Please close off the back and top of the cover round a wheel motor. It rides up and down with the wheel and turns with it.

The datum is the steering axis, with x outboard, y toward the motor and z up from the road. The motor lies along x at y = 190, z = 465, and reaches 54 mm up and back from its own axis. The cover's front sheet stands at y = 126. Its outboard end sheet is at x = 192 and stops at y = 266. The end sheet starts at z = 300, the front one mostly at 402, and both end at z = 532. They are 2 mm aluminium, and your piece joins them for good. The chain case's face is at x = -150, and the case reaches up to z = 520 and back to y = 247. A beam below the motor has its rear face at y = 266, with M5 threads at x = ±70, z = 323.

Nothing may pass 338 mm from the steering axis, or z = 555 at ride height. At the front wheel a lidar, 104 mm across, hangs from the body down to z = 539. With the wheel straight its axis is at x = 257, y = -268. The wheel turns up to 93° toward it, and rises 30 mm. Expect stones, spray and the odd boot. 60 a year of this hand.

The neighbours are 2 mm aluminium and get joined to this piece, so it is 2 mm 5052-H32 as well, which both folds and welds. One laser-cut blank with a single bend covers back and top, so the upper rear edge has no seam to leak.

The back is 340 mm wide, from x = 192 to -148. That covers the end sheet's edge and stays 2 mm off the chain case. It runs from z = 300 to 534. The top flange reaches 142 mm forward, to the front sheet, and rests on its upper edge.

The back's inner face lies on the beam at y = 266, where two 5.5 mm holes take M5 screws. Its outer corner, at 192 and 268, is 330 mm from the steering axis, inside the 338 allowed. With the wheel turned to its stop, that corner passes the lidar by 10 mm. The motor keeps about 13 mm to the top and 22 to the back. The piece's only holes are the two that the screws fill, so spray from straight above and behind stays out. The inboard end stays open round the chain case, by 12 mm above it and 19 behind, and slanting spray can get in there.

The model, in build123d:

```python
"""Left guard back."""

import math
from build123d import *

TYRE_R = 203
SKIN = 2
FORK_TOP = 140
FORK_TAIL = 266
BEAM = (50, 40)
CASE_X = 150
GUARD_X = 192
GUARD_FRONT = 126
GUARD_LOW = 300
GUARD_TOP = 534
CLEAR = {3: 3.4, 3.5: 4, 4: 4.5, 5: 5.5, 6: 6.6, 8: 9, 10: 11, 12: 13.5}
SIDES = (1, -1)
Y = Vector(0, 1, 0)
FROM_TOP = (Align.CENTER, Align.CENTER, Align.MAX)
CUT = Mode.SUBTRACT


def seat(point, axis, along=None):
    """A place whose z points along axis: for a screw, out of the work."""
    return Plane(origin=point, z_dir=axis, x_dir=along).location


def sunk(seats, depth):
    return [s * Pos(0, 0, -depth) for s in seats]


def holes(seats, d, depth):
    with Locations(*sunk(seats, -0.5)):
        Cylinder(d / 2, depth + 0.5, align=FROM_TOP, mode=CUT)


def folded(t, outward, *faces, crease=None):
    """Sheet t thick, folded at an inside radius of t, or of crease under 70 degrees. Each face is its corners on the outside of the sheet. The first
    looks outward; each other one starts with the two corners of its bend. Edges that meet elsewhere are left as corner seams."""
    def radius(i, j):
        return crease if crease and normals[i].get_angle(normals[j]) < 70 else t

    def normal(f):
        return sum((a.cross(b) for a, b in edges(f)), Vector()).normalized()

    def edges(f):
        return list(zip(f, f[1:] + f[:1]))

    def shared(e, g):
        way = (e[1] - e[0]).normalized()
        reach = sorted((p - e[0]).dot(way) for p in g)
        return all((p - e[0]).cross(way).length < 0.01 for p in g) and min(reach[1], (e[1] - e[0]).length) - max(reach[0], 0) > 1

    faces, bends = [[Vector(p) for p in f] for f in faces], []
    faces[0] = faces[0] if normal(faces[0]).dot(Vector(outward)) > 0 else faces[0][::-1]
    for j, f in enumerate(faces[1:], 1):
        i, k, e = next((i, k, e) for i in range(j) for k, e in enumerate(edges(faces[i])) if shared(e, f[:2]))
        if (e[1] - e[0]).dot(f[1] - f[0]) > 0:
            faces[j] = [f[1], f[0], *f[:1:-1]]
        bends.append((i, k, j))
    normals, flats, solids = [normal(f) for f in faces], [], []
    for i, f in enumerate(faces):
        lines = []
        for k, (a, b) in enumerate(edges(f)):
            way, back = (b - a).normalized(), 0
            for j in (j for j, g in enumerate(faces) if j != i and any(shared((a, b), e) for e in edges(g))):
                half = math.tan(math.radians(normals[i].get_angle(normals[j])) / 2)
                convex = normals[i].cross(normals[j]).dot(way) > 0
                bent = (i, k, j) in bends or k == 0 and any(n[0] == j and n[2] == i for n in bends)
                back = max(back, (radius(i, j) + convex * t) * half if bent else convex * t * half + 0.15)
            lines.append((a + normals[i].cross(way) * back, way))
        flats.append([p + u * ((q - p).cross(v).dot(normals[i]) / u.cross(v).dot(normals[i])) for (p, u), (q, v) in zip(lines[-1:] + lines, lines)])
        solids.append(Solid.extrude(Face(Wire.make_polygon(flats[i])), normals[i] * -t))
    for i, k, j in bends:
        (a, b), (d, c) = edges(flats[i])[k], flats[j][:2]
        way, n = (b - a).normalized(), normals[i]
        a, b = a + way * max((c - a).dot(way), 0), b + way * min((d - b).dot(way), 0)
        a, b = a + way * t / 2, b - way * t / 2  # corner reliefs
        convex = n.cross(normals[j]).dot(way) > 0
        axis = Axis(a - n * (radius(i, j) + t), way) if convex else Axis(a + n * radius(i, j), -way)
        solids.append(Solid.revolve(Face(Wire.make_polygon([a, b, b - n * t, a - n * t])), n.get_angle(normals[j]), axis))
    return solids[0].fuse(*solids[1:], tol=1e-4).clean()


def flange(a, b, way, depth, relief=(0, 0)):
    """A face that runs from the bend a-b along way, its ends drawn in by relief."""
    a, b, way = Vector(a), Vector(b), Vector(way).normalized() * depth
    along = (b - a).normalized()
    return [a, b, b + way - along * relief[1], a + way + along * relief[0]]


GUARD_BACK_SCREWS = [seat((s * 70, FORK_TAIL + SKIN, TYRE_R + FORK_TOP - BEAM[1] / 2), Y) for s in SIDES]
s = 1

out, inboard, y = s * GUARD_X, s * (2 - CASE_X), FORK_TAIL + SKIN
with BuildPart() as sheet:
    add(folded(SKIN, Y, [(out, y, GUARD_TOP), (inboard, y, GUARD_TOP), (inboard, y, GUARD_LOW), (out, y, GUARD_LOW)], flange((out, y, GUARD_TOP), (inboard, y, GUARD_TOP), -Y, y - GUARD_FRONT)))
    holes(GUARD_BACK_SCREWS, CLEAR[5], SKIN)

result = sheet.part
```
